- Job: keep a cable bundle in the middle of a robot's tubular forearm, so that it does not knock against the metal.
- Place: one at each end of the arm, in a bore 78 mm in diameter. At the wrist end it sits between two rows of screws, whose tips stand 0.5 mm into the bore and leave 14.5 mm of its length free. No tips stand into the bore at the elbow end.
- Cables: four loose cores of 2.5 mm, lying two by two, about 6 mm across. Both ends already carry plugs up to 13 mm wide, so the bundle cannot be threaded through a small hole.
- The cores must be able to slide a little lengthwise as the joints turn.
- Load: only the cables' own weight, with the arm swinging.
- The part must stay in place by itself, weigh next to nothing and go in by hand.
- Two per robot, 2,000 a year. Dry, 5 to 40 °C.

With so little load, a disc of soft foam does the whole job: it centres the bundle, damps it and wedges itself in the bore. Flat foam is cut on a steel-rule die, a cheap tool, in one stroke.

The disc is 81 mm in diameter for the 78 mm bore, so it is squeezed by 3 mm and needs no glue. It is 8 mm thick, enough to stand square and well inside the free length.

Because the plugs are already on, the cores enter from the side. A slot 6 mm wide runs from the centre to the rim, with a round end where the bundle lies. Squeezing the disc takes about 9 mm off its circumference, more than the slot's width, so the slot closes at the rim and the cores cannot get out to the metal. Nearer the middle the squeeze takes off less: 15 mm out it is about 3.5 mm, which leaves the slot 2.5 mm wide, so single cores may stray about that far, still well clear of the metal. Foam round them still lets them slide.

The part in OpenSCAD (millimetres):

```openscad
// Forearm cable guide.

$fn = 180;

loom_bore = 6;
GUIDE = 8;  // foam guide in an arm
GUIDE_SQUEEZE = 3;  // its oversize
arm_way = 78;

module slot(length, d) {
    hull()
        for (x = [0, length])
            translate([x, 0])
                circle(d = d);
}

// its slot closes as it is squeezed in
linear_extrude(GUIDE)
    difference() {
        circle(d = arm_way + GUIDE_SQUEEZE);
        slot(arm_way, loom_bore);
    }
```
